We need something to close the gap round a palletizing robot's slewing ring, so that dust and fingers stay out. Heights are from the top face of the steel neck flange, 640 mm across, on which it stands. On that flange sits a seat ring, 400 mm across and 40 mm high. The slewing ring, 366 mm across, rises from it to 83 mm. A steel cap 416 mm across lies on the slewing ring and must clamp it with its full bolt force. The outside should run flush with the cap. It carries no load and doesn't move. Indoors, dusty. 120 a year.

This is a shield, so the main thing is that it must not take bolt force away from the slewing ring. I make it 82.5 mm high. That leaves 0.5 mm under the cap, which then bears on the ring alone. Left open, this slot would keep fingers out but not dust, as it runs all the way round. So once the cap's bolts are tight, a bead of silicone sealant is pressed into it and wiped flush. It is too soft to take any real share of their force. If the cap ever comes off, the bead is cut with a knife and laid anew.

The outside is 416 mm, flush with the cap. A 3 mm wall gives 410 mm inside and 5 mm of room round the seat ring. It is a laser-cut strip of S235, rolled and butt welded, then welded to the flange. Turning it from thick tube would waste nearly all the metal, and the roundness of a rolled strip is good enough where nothing runs on it. It needs no holes or flange of its own.

The model, in CadQuery:

```python
"""Neck skirt."""

import cadquery as cq

NECK_FLANGE_T = 20
NECK_D = 416
SLEW_H = 50
SLEW_Z = 53
CAP_Z = SLEW_Z + SLEW_H
SKIRT_T = 3

# the cap bears on the slewing ring, not on the skirt; sealant fills the 0.5 between
skirt = (
    cq.Workplane("XY")
    .circle(NECK_D / 2)
    .circle(NECK_D / 2 - SKIRT_T)
    .extrude(CAP_Z - NECK_FLANGE_T - 0.5)
)

result = skirt
```
